- This is the outer of two nested C-shaped leaves that form the ankle of a prosthetic foot.
- Datum: the C's axis, with z up the leg and y to the heel. Angles count from the heel side upward.
- Outside, an adapter and a saddle shim seat on radius 35.5 mm. The other leaf's outside is at radius 30.5 mm; a spacer fills what is left at each end, and between the ends the leaves must not touch.
- The adapter is 40 mm wide. Its hook stops the upper end at 45° and has a root radius of 2.1 mm.
- The lower end lies at −7°. A link 6 mm wide dips into it on the centre plane.
- One M10 bolt passes up the z axis. Two 9.8 mm sleeves pass at x ±9.5, 35° behind straight down.
- Bending at the front: 33 N m each step, 85 N m at ultimate load.
- Sweat and rain; 1,500 needed yearly.

Only 5 mm of radius is available, and the leaf must store energy at every step. Carbon-epoxy bears 900 MPa in bending and is light. Plies wrapped on a mandrel and then parted keep the fibres running round the C.

A thickness of 4 mm leaves 1 mm for the spacer and the free gap. Each step then gives 6 × 33,000 / (40 × 4²) = 309 MPa, and the ultimate load 797 MPa.

The holes sit only where the leaf is clamped: 10.5 mm for the upper bolt and two of 10 mm for the sleeves. The arc that bends most stays whole.

A half-round notch, 10.5 mm wide, lets the link dip into the lower end. The upper end's outer corner is rounded to 2.2 mm, so it clears the hook's root and bears on its flat. Long edges have a 0.3 mm chamfer.

The model, in OpenSCAD:

```openscad
// Outer leaf.

$fn = 192;
eps = 0.01;

SADDLE_ANGLE = 35;  // the saddle bolts lie so far behind the leg's axis
C_WIDTH = 40;
LEAF_CHAMFER = 0.3;
C_OUTER = 35.5;
OUTER_LEAF = 4;
GAP_OUTER = C_OUTER - OUTER_LEAF;
C_TOP_END = 45;
C_LOW_END = -7;
RING_NOTCH = 10.5;  // the control ring dips into this notch in the lower end at heel strike
UPPER_HOLE = 10.5;
SADDLE_BOLT_X = 9.5;
SLEEVE_HOLE = 10;
LEAF_NOSE = 2.2;
BOLT_FACE = 51.5;

// A chamfered strip round the ankle axis, which runs along z here.
module arc_band(inner, outer, start, end, edge) {
    rotate([0, 0, start])
        rotate_extrude(angle = end - start)
            hull() {
                translate([inner + edge, -C_WIDTH / 2])
                    square([outer - inner - 2 * edge, C_WIDTH]);
                translate([inner, -C_WIDTH / 2 + edge])
                    square([outer - inner, C_WIDTH - 2 * edge]);
            }
}

// Holes that leave the ankle axis, turned by angle from +z.
module bolt_holes(angle, places, d) {
    rotate([angle, 0, 0])
        for (x = places)
            translate([x, 0, 0])
                cylinder(d = d, h = BOLT_FACE + 5);
}

module upper_hole() {
    bolt_holes(0, [0], UPPER_HOLE);
}

module saddle_holes(angle, d = SLEEVE_HOLE) {
    bolt_holes(angle + 180, [-SADDLE_BOLT_X, SADDLE_BOLT_X], d);
}

// The waste outside the rounded outer corner of the top end.
module nose_cut() {
    r = C_OUTER - LEAF_NOSE;
    centre = [sqrt(r * r - LEAF_NOSE * LEAF_NOSE), LEAF_NOSE];
    reach = C_OUTER + 1;
    rotate([0, 0, C_TOP_END])
        linear_extrude(height = C_WIDTH + 2, center = true)
            difference() {
                polygon([
                    centre,
                    [centre[0], -eps],
                    [reach, -eps],
                    centre * reach / r
                ]);
                translate(centre) circle(r = LEAF_NOSE);
            }
}

module leaf(inner, outer, start = C_TOP_END, end = 360 + C_LOW_END, edge = LEAF_CHAMFER) {
    difference() {
        rotate([90, 0, 90])
            difference() {
                arc_band(inner, outer, start, end, edge);
                nose_cut();
            }
        upper_hole();
        saddle_holes(SADDLE_ANGLE);
        bolt_holes(C_LOW_END - 90, [0], RING_NOTCH);
    }
}

leaf(GAP_OUTER, C_OUTER);
```
